- Leads water from a vertical swivel into a horizontal joint on a fire robot's cannon; 60 mm bore.
- Datum: the swivel housing's top face, 144 across. From it rise a bearing (100 across, to 2 mm), a nut (90, to 10) and a polished tube end (72, to 21). The part turns and seals on it; leakage must not reach the bearing.
- Six M6 screws come up on a 130 circle, at 68, 113, 158, 202, 247 and 292° from the worm, opposite the outlet.
- Outlet: centre 78 up, face 90 out from the swivel's axis. The next flange is 118 wide, with a 70 × 4.3 socket for a 64 × 3 O-ring, two 8 mm dowels on 94, top and bottom, and four M6 threads on 106, 62° from them.
- A G1/4 pressure gauge must be readable.
- 12 bar, proved at 24. The jet twists the outlet by 470 N m.
- 100 a year.

A smooth 90° turn between two flanges is a casting's job. For 100 a year I take sand casting in A356 on one core, then mill both flanges and the gauge's boss.

The centre line turns on a 55 mm radius. The pipe is 70 outside, so its wall is 5 mm: 2.4 MPa × 30 / 5 = 14 MPa at proof, and 15 MPa of shear from the twist. The flanges' backs have 8° of draft and run into the pipe with 5 mm fillets.

The lower flange is bored in steps of 100, 92 and 72.4 mm for bearing, nut and tube end. An O-ring sits still in a groove here, and a 3 mm weep hole drains what passes it. The hole's lower edge is 3.8 mm up and the bearing's top 2 mm, so on a bare bearing water would stand 1.8 mm deep before it drains, and a hole level with the bearing's top would still lead it across the bearing. So I have that 1.8 mm packed with water-resistant grease all round the nut before the bend goes on; leakage then runs off over the grease. Once the bend is screwed down, a 2.5 mm drill turned by hand clears the hole. Whoever changes the O-ring packs the grease afresh.

At the outlet a 69.7 mm pilot closes the O-ring's room. Dowel holes take the twist, 470 / 0.094 = 5 kN each, so the screws need not. The gauge stands on the outside of the turn at 45°.

The model, in build123d:

```python
"""Inlet bend."""

import math
from build123d import *

CLEAR = {3: 3.4, 4: 4.5, 5: 5.5, 6: 6.6, 8: 9, 10: 11, 12: 13, 16: 18, 20: 21}
G_QUARTER = 13.16
B71816 = (80, 100, 10)
RISER_TOP = 480
BORE, BEND_D, CAST_FILLET = 60, 70, 5
PILOT_D = 69.7
PILOT_H = 2
FLANGE_D, FLANGE_T, FLANGE_PCD, FLANGE_HOLES = 118, 12, 106, (62, 118, 242, 298)
DOWEL_D, DOWEL_L, DOWEL_PCD, DOWEL_HOLES = 8, 16, 94, (0, 180)
CASE_TOP = 54
UPPER_BEARING_Z = 46
NUT_D = 90
TIP_Z = 64.5
SPIGOT_L = 75
SEAL_BORE, SEAL_GROOVE, WEEP_D, WEEP_Z = 72.4, (77.2, 13, 4), 3, 5.3  # in the casting, from its face; the groove's root, start and width
CASE_D = 144
CASE_PCD = 130
CASE_HOLES = (68, 113, 158, 202, 247, 292)
SWIVEL_FLANGE_T = 14
LEAD_IN = 0.5
LOOP_Z, TILT_Y, TILT_Z = 612, 165, 510
INLET_R = 55
INLET_REACH = 90
OUTLET_FACE = 54
LOOP_R = (45, 65)
LOOP_APEX = 171
INLET_RISE = LOOP_Z - RISER_TOP - CASE_TOP
LOOP_FACE = OUTLET_FACE + CASE_TOP
LOOP_SPAN, LOOP_LEAN = math.hypot(TILT_Y, LOOP_Z - TILT_Z), math.degrees(math.atan2(LOOP_Z - TILT_Z, TILT_Y))
GAUGE_BOSS_D, GAUGE_BOSS_H = 26, 14
DRAIN_BOSS_D, DRAIN_BOSS_H, DRAIN_BOSS_Z = 24, 50, 32  # LOOP and DRAIN sizes belong to another casting that shares these functions, but LOOP_Z also sets the height of this part's outlet; this part has no drain boss
DOWN = (Align.CENTER, Align.CENTER, Align.MAX)
FLIP = Rot(180, 0, 0)


def polar(r, degrees):
    return (r * math.cos(math.radians(degrees)), r * math.sin(math.radians(degrees)))


def half_section(*corners):
    """The half section of a turned piece, from its corners (diameter, z) or (diameter, z, chamfer)."""
    spots, points = [Vector(c[0] / 2, 0, c[1]) for c in corners], []
    for i, (corner, spot) in enumerate(zip(corners, spots)):
        neighbours = (spots[i - 1], spots[(i + 1) % len(spots)])
        points += [spot + (other - spot).normalized() * corner[2] for other in neighbours] if len(corner) > 2 else [spot]
    return Face(Wire.make_polygon(points))


def tube_section(inner, outer, z0, z1, chamfer=0):
    edge = (chamfer,) if chamfer else ()
    return half_section((inner, z0, *(edge if inner else ())), (outer, z0, *edge), (outer, z1, *edge), (inner, z1, *(edge if inner else ())))


def facing(origin, z, x=None):
    """A place whose z axis, and x axis if it matters, point these ways."""
    return Plane(origin=origin, x_dir=x, z_dir=z).location


def radial(r, degrees, z):
    """A place on a round wall about z, looking outward."""
    return facing((*polar(r, degrees), z), (*polar(1, degrees), 0), (0, 0, 1))


def drill(places, d, depth):
    """Holes from each place down its z axis."""
    with Locations(*places):
        Cylinder(d / 2, depth, align=DOWN, mode=Mode.SUBTRACT)


def lead_in(place, d):
    """Chamfers the mouth of a bore that runs down a place's z axis."""
    with Locations(place):
        Cone(d / 2, d / 2 + LEAD_IN, LEAD_IN, align=DOWN, mode=Mode.SUBTRACT)


def spots(points, z=0):
    return [Pos(x, y, z) for x, y in points]


def circle_of(pcd, angles, z=0):
    return spots([polar(pcd / 2, a) for a in angles], z)


def reach_flange(x, z):
    return facing((x, 0, z), (-1, 0, 0), (0, 0, 1))


_apex = LOOP_APEX - LOOP_FACE
INLET_BEND = ([(0, 0), (0, INLET_RISE), (INLET_REACH, INLET_RISE)], [INLET_R], [(Pos(), CASE_D, SWIVEL_FLANGE_T), (reach_flange(INLET_REACH, INLET_RISE), FLANGE_D, FLANGE_T)])
LOOP_BEND = ([(0, 0), (0, _apex), (LOOP_SPAN, _apex), (LOOP_SPAN, INLET_REACH - LOOP_FACE)], LOOP_R, [(Pos(), CASE_D, SWIVEL_FLANGE_T), (Pos(LOOP_SPAN, 0, INLET_REACH - LOOP_FACE), FLANGE_D, FLANGE_T)])
GAUGE_PLACE = Pos(INLET_R, 0, INLET_RISE - INLET_R) * Rot(0, -45, 0) * Pos(0, 0, INLET_R + BEND_D / 2 + GAUGE_BOSS_H)
LOOP_DRAIN_PLACE = facing((-BORE / 2 * math.sin(math.radians(LOOP_LEAN)), DRAIN_BOSS_H, DRAIN_BOSS_Z), (0, 1, 0), (1, 0, 0))  # it meets the bore on its lowest line
INLET_CLOCK = 180
SPOT_D, SPOT_T = 12, FLANGE_T - 2


def waterway(bend, d):
    """A round rod of diameter d along a bend's centre line."""
    line, radii, _ = bend
    points = [Vector(x, 0, z) for x, z in line]
    last, edges = points[0], []
    for before, corner, after, r in zip(points, points[1:], points[2:], radii):
        a, b = (corner - before).normalized(), (after - corner).normalized()
        edges += [Edge.make_line(last, corner - a * r), Edge.make_tangent_arc(corner - a * r, a, corner + b * r)]
        last = corner + b * r
    return Solid.sweep(Face(Wire.make_circle(d / 2)), Wire(edges + [Edge.make_line(last, points[-1])]))


def flange_section(d, t):
    """A cast flange: its back has draft and rises in a cone to the pipe."""
    hub, rise = (104, 0.56) if d == CASE_D else (BEND_D + 8, 0.4)  # round a swivel's socket the wall is 7 or more
    rim = t - 1.2
    foot = rim + (d - hub) / 2 * math.tan(math.radians(8))
    top = foot + (hub - BEND_D + 8) * rise
    return half_section((0, 0), (d, 0), (d, rim, 1.5), (hub, foot), (BEND_D - 8, top), (0, top))


def cast_bend(bend):
    """The outside of a bend with its flanges, solid."""
    with BuildPart() as body:
        add(waterway(bend, BEND_D))
        for place, d, t in bend[2]:
            add(Solid.revolve(flange_section(d, t), 360, Axis.Z).moved(place * Rot(0, 0, 90)))
        if bend is INLET_BEND:
            with Locations(GAUGE_PLACE):
                Cone(GAUGE_BOSS_D / 2 + 2, GAUGE_BOSS_D / 2, GAUGE_BOSS_H + 6, align=DOWN)
        skin = waterway(bend, BEND_D).shell()
        pipe = [e for f in body.faces() if f.geom_type not in (GeomType.CONE, GeomType.PLANE) and skin.distance_to(f.position_at(0.5, 0.5)) < 0.001 for e in f.edges()]
        fillet([e for f in body.faces().filter_by(GeomType.CONE) for e in f.edges() if e in pipe], CAST_FILLET)
        if bend is LOOP_BEND:
            with Locations(LOOP_DRAIN_PLACE):
                Cone(DRAIN_BOSS_D / 2 + 1.5, DRAIN_BOSS_D / 2, DRAIN_BOSS_H - 5, align=DOWN)
            boss = body.faces().filter_by(GeomType.CONE).sort_by_distance(LOOP_DRAIN_PLACE.position)[0]
            fillet(boss.edges().filter_by(GeomType.BSPLINE), CAST_FILLET - 2)
    return body.part


SWIVEL_STEPS = [(B71816[1], UPPER_BEARING_Z + B71816[2] + 0.2 - CASE_TOP), (NUT_D + 2, TIP_Z + 0.5 - CASE_TOP), (SEAL_BORE, SPIGOT_L + 0.5 - CASE_TOP)]  # bearing, nut, tip
SOCKET_MOUTHS = [(FLIP, B71816[1]), (Pos(0, 0, SWIVEL_STEPS[-2][1]) * FLIP, SEAL_BORE)]


def swivel_socket(clock):
    """The O-ring stands still in its groove. What passes it leaves by the weep hole, which lies at clock, over the worm.

    Grease, packed when the bend is fitted, covers the bearing up to the hole's lower edge."""
    root, start, width = SEAL_GROOVE
    for d, depth in SWIVEL_STEPS:
        drill([FLIP], d, depth)
    for mouth, d in SOCKET_MOUTHS:
        lead_in(mouth, d)
    drill([Pos(0, 0, start + width)], root, width)
    drill([radial(CASE_D / 2, clock, WEEP_Z)], WEEP_D, 28)
    drill([p * FLIP for p in circle_of(CASE_PCD, [a + clock for a in CASE_HOLES])], 6, SWIVEL_FLANGE_T + 1)


def bolt_holes(place):
    """Clearance holes through a flange, spot-faced on its back."""
    drill([place * p for p in circle_of(FLANGE_PCD, FLANGE_HOLES, FLANGE_T)], CLEAR[6], FLANGE_T)
    drill([place * p for p in circle_of(FLANGE_PCD, FLANGE_HOLES, SPOT_T + 5)], SPOT_D, 5)


outlet = INLET_BEND[2][1][0]
with BuildPart() as bend:
    add(cast_bend(INLET_BEND))
    add(waterway(INLET_BEND, BORE), mode=Mode.SUBTRACT)
    add(Solid.revolve(tube_section(BORE, PILOT_D, -PILOT_H, 0), 360, Axis.Z).moved(outlet))
    swivel_socket(INLET_CLOCK)
    bolt_holes(outlet)
    drill([outlet * p * FLIP for p in circle_of(DOWEL_PCD, DOWEL_HOLES)], DOWEL_D + 0.1, DOWEL_L / 2 + 0.5)
    drill([GAUGE_PLACE], G_QUARTER, GAUGE_BOSS_H + 8)

result = bend.part
```
